A hinge pillar of folded 2 mm steel needs a base inside its lower end by which it can be screwed to the deck of a small vacuum coater. Measured from the centre of a 14 mm cable hole in the deck, the pillar's front wall has its inner face 14 mm ahead, its side walls stand 46 mm apart and end 15 mm behind, and the inner bends have a radius of 2 mm. Four M4 x 12 screws come up through 5.5 mm of deck and stiffener, 8 mm ahead of and behind the centre and 16 mm to either side; a snap-in bush, which grips 11.5 mm in all, lines the cable hole; a careless push on the open lid tips the pillar backward with 15 N m, and 200 of these bases are wanted each year.

With threads in the base itself, nobody has to hold nuts inside a narrow channel. I use mild steel plate, which welds readily to the pillar, laser cut to 29 x 46 mm so that it meets all three walls. Its 3 mm corners stay clear of the 2 mm bends.

The plate is 6 mm thick, to suit the bush. The screws have 12 - 5.5 = 6.5 mm left after deck and stiffener, so they fill the whole thread, one and a half times their diameter.

When the lid is pushed, the pillar tips about its rear edge, 23 mm behind the front screws. If these two carried everything, each would pull with 15 / 0.023 / 2 = 330 N, which an M4 thread of this length holds easily.

A 14 mm hole continues the deck's cable way. The plate is tapped and tumbled, welded in, and coated with the pillar, its threads masked.

CAD program (OpenSCAD, mm):

```openscad
// Pillar foot. Welded into the pillar

$fn = 96;

PILLAR_W = 50;
PILLAR_T = 2;
PILLAR_FRONT = 16;
PILLAR_BACK = -15;
PILLAR_FOOT_T = 6;
CABLE_HOLE = 14;
PILLAR_SCREWS = [for (x = [-8, 8], y = [-16, 16]) [x, y]];
eps = 0.01;

// A rectangle from u[0] to u[1] and from v[0] to v[1].
module oblong(u, v, radius = 0) {
    offset(r = radius) offset(delta = -radius)
        translate([u[0], v[0]])
            square([u[1] - u[0], v[1] - v[0]]);
}

function about(size, middle = 0) = [middle - size / 2, middle + size / 2];

// Holes right through the foot.
module holes(places, diameter) {
    for (p = places)
        translate([p[0], p[1], -eps])
            cylinder(d = diameter, h = PILLAR_FOOT_T + 2 * eps);
}

difference() {
    linear_extrude(PILLAR_FOOT_T)
        oblong([PILLAR_BACK, PILLAR_FRONT - PILLAR_T], about(PILLAR_W - 2 * PILLAR_T), 3);
    holes([[0, 0]], CABLE_HOLE);
    holes(PILLAR_SCREWS, 4);
}
```
